Four sheathed 400 V leads hang in a drip loop in a pocket of our outdoor substation. Rain follows them in and drops off the loop. Fitters lay the leads through a hand hole in the pocket's floor; design the plate that closes this hole afterwards and still lets the water out.

The datum is the hole's centre, on the floor's flat underside. The hole is 197 mm long in x and 94 mm wide in y. M6 threads are ready in the floor at x ±110.5, y 0, reached from below. A cabinet wall stands at x 126.5, another wall at y 75, and the floor's outer edge is at y -63.

The leads are clipped elsewhere, so the plate bears only its own weight and the odd knock. No 12.5 mm ball may get in. The plate must be earthed through its fixings, and come off again for work on the leads. Build rate: 400 substations a year, each with one.

The plate has to be a lid for fingers and a drain for rain. A flat piece of 2 mm DC01 does both, laser-cut with its slots in one pass.

It measures 245 × 118 mm, with 5 mm corner radii. It laps the hole by 24 mm at the ends, where the bolts are, and by 12 mm along the sides. Its end stays 4 mm clear of the cabinet wall.

Nine slots, each 80 × 3 mm, stand 20 mm apart. They span 163 mm and so lie wholly within the 197 mm hole, where the water falls. Together they open about 2,100 mm², yet a 3 mm gap is far below the 12.5 mm limit.

Two 6.6 mm holes take M6 bolts from below, so the plate comes off without reaching into the pocket. Its edges are deburred, as hands and leads pass close by. It is powder-coated except at the bolts' seats, which stay bare for earthing.

The model, in FreeCAD:

```python
"""Drip plate. Shuts the hand hole through which the leads are laid; the rain that follows them falls through its slots."""

import FreeCAD as App
import Part
from FreeCAD import Vector

BOTH = (-1, 1)
CLEAR = {5: 5.5, 6: 6.6, 8: 9, 10: 11, 12: 13.5}
SHEET = 2
HV_Z = 1190
LEAD_HOLE_Y = -385
HAND_HOLE_X, HAND_HOLE_W, HAND_HOLE_LAP = (555, 752), 94, 12  # in the pocket's floor; x as on the whole substation
DRIP_PLATE_BOLTS = [(x + s * HAND_HOLE_LAP, LEAD_HOLE_Y) for x, s in zip(HAND_HOLE_X, BOTH)]
DRIP_SLOTS, DRIP_SLOT_PITCH, DRIP_SLOT = 9, 20, (80, 3)
DRIP_PLATE_AT = (sum(HAND_HOLE_X) / 2, LEAD_HOLE_Y, HV_Z)


def slot(x):
    """Cutter for one slot along y, centred on x."""
    r = DRIP_SLOT[1] / 2
    y = DRIP_SLOT[0] / 2 - r
    z = -SHEET
    wire = Part.Wire([
        Part.LineSegment(Vector(x + r, -y, z), Vector(x + r, y, z)).toShape(),
        Part.Arc(Vector(x + r, y, z), Vector(x, y + r, z), Vector(x - r, y, z)).toShape(),
        Part.LineSegment(Vector(x - r, y, z), Vector(x - r, -y, z)).toShape(),
        Part.Arc(Vector(x - r, -y, z), Vector(x, -y - r, z), Vector(x + r, -y, z)).toShape(),
    ])
    return Part.Face(wire).extrude(Vector(0, 0, SHEET))


length = HAND_HOLE_X[1] - HAND_HOLE_X[0]
width = length + 4 * HAND_HOLE_LAP
height = HAND_HOLE_W + 2 * HAND_HOLE_LAP
plate = Part.makeBox(width, height, SHEET, Vector(-width / 2, -height / 2, -SHEET))
plate = plate.makeFillet(5, [e for e in plate.Edges if e.BoundBox.ZLength > SHEET / 2])

slots = [slot((i - (DRIP_SLOTS - 1) / 2) * DRIP_SLOT_PITCH) for i in range(DRIP_SLOTS)]
holes = [
    Part.makeCylinder(CLEAR[6] / 2, SHEET, Vector(x, y, HV_Z - SHEET) - Vector(*DRIP_PLATE_AT))
    for x, y in DRIP_PLATE_BOLTS
]

result = plate.cut(slots + holes)
Part.show(result)
```
